Beneath a robotic pool cleaner, water and dirt enter by a slot in the chassis' floor. A fence round the slot should make the water run fast along the pool floor, and give way to leaves, twigs and tile edges.
- Datum: the slot's centre. The slot is 146 mm across the robot and 30 mm along it.
- The chassis' underside is 14 mm above the pool floor; its floor is 3 mm thick.
- Eight 5 mm holes: 88 and 30 mm either side of the middle, in rows 21 mm ahead and 27 mm behind.
- Above the chassis' floor 6 mm are free.
- Flow: 4.4 litres a second.
- The robot runs both ways at 12 m/min.
- Fitted by hand from below, and can be renewed.
- Chlorinated water, grit. 30,000 a year.

The fence must bend at every twig and tile edge that stands over 6 mm, so it is soft TPE, injection moulded between two plates.

A flat flange of 196 × 70 × 2 mm covers all eight holes and leaves the slot free by 2 mm all round. From its rim a wall 1.5 mm thick hangs down to 6 mm above the pool floor. The gap is then 522 mm round and 6 high, about 3,100 mm²; the slits in the wall add 180 mm², and 4.4 l/s enters at some 1.3 m/s.

Slits 1.5 mm wide at 22 mm pitch cut the wall into separate flaps. A twig bends one or two of them and the rest keep the gap. The fence is the same ahead and behind, since the robot runs both ways.

Eight studs of 5 mm are moulded on. Their heads are 6 mm wide and taper to a 2.4 mm tip that finds the hole; they squeeze through and stand 4 mm above the chassis' floor. The same softness lets the heads strip out of the mould, so no slides are needed.

CAD program (CadQuery, mm):

```python
"""Suction skirt. The slit rubber fence round the inlet.

x runs across the robot, y to the rear, z up from the pool floor; the slot's centre is at x = 0, y = 205.
"""

import cadquery as cq

SIDES = (-1, 1)
WALL = 3
FLOOR_Z = 14
INLET = (146, 30, 4)
INLET_Y = 205
SKIRT, SKIRT_Z0, SKIRT_STUDS, STUD_D = (196, 70, 6), 6, [(88, -21), (30, -21), (88, 27), (30, 27)], 5


def both(points):
    """Points of the right side, and their mirror images."""
    return [(side * p[0], *p[1:]) for side in SIDES for p in points]


def rounded_block(width, depth, radius, height):
    """A block with rounded upright edges, from the skirt's lower edge up."""
    return (
        cq.Workplane("XY", origin=(0, INLET_Y, SKIRT_Z0))
        .rect(width, depth)
        .extrude(height)
        .edges("|Z")
        .fillet(radius)
    )


def turned(points):
    """A section (radius, z) revolved about Z."""
    return cq.Workplane("XZ").polyline(points).close().revolve(360, (0, 0, 0), (0, 1, 0))


def skirt_studs():
    return [(x, INLET_Y + y) for x, y in both(SKIRT_STUDS)]


width, depth, radius = SKIRT
height = FLOOR_Z - SKIRT_Z0
lip = height - 2

skirt = (
    rounded_block(width, depth, radius, height)
    .cut(rounded_block(INLET[0] + 4, INLET[1] + 4, radius, height))
    .cut(rounded_block(width - 3, depth - 3, radius - 1.5, lip))
)

base = cq.Workplane("XY", origin=(0, INLET_Y, SKIRT_Z0))
skirt = skirt.cut(base.rarray(22, 1, 8, 1).rect(1.5, depth + 2).extrude(lip))
skirt = skirt.cut(base.rarray(1, 22, 1, 2).rect(width + 2, 1.5).extrude(lip))

top, r = FLOOR_Z + WALL, STUD_D / 2
stud = turned([(0, FLOOR_Z), (r, FLOOR_Z), (r, top), (r + 0.5, top), (r + 0.5, top + 0.5), (1.2, top + 4), (0, top + 4)])
for x, y in skirt_studs():
    skirt = skirt.union(stud.translate((x, y, 0)))

result = skirt
```
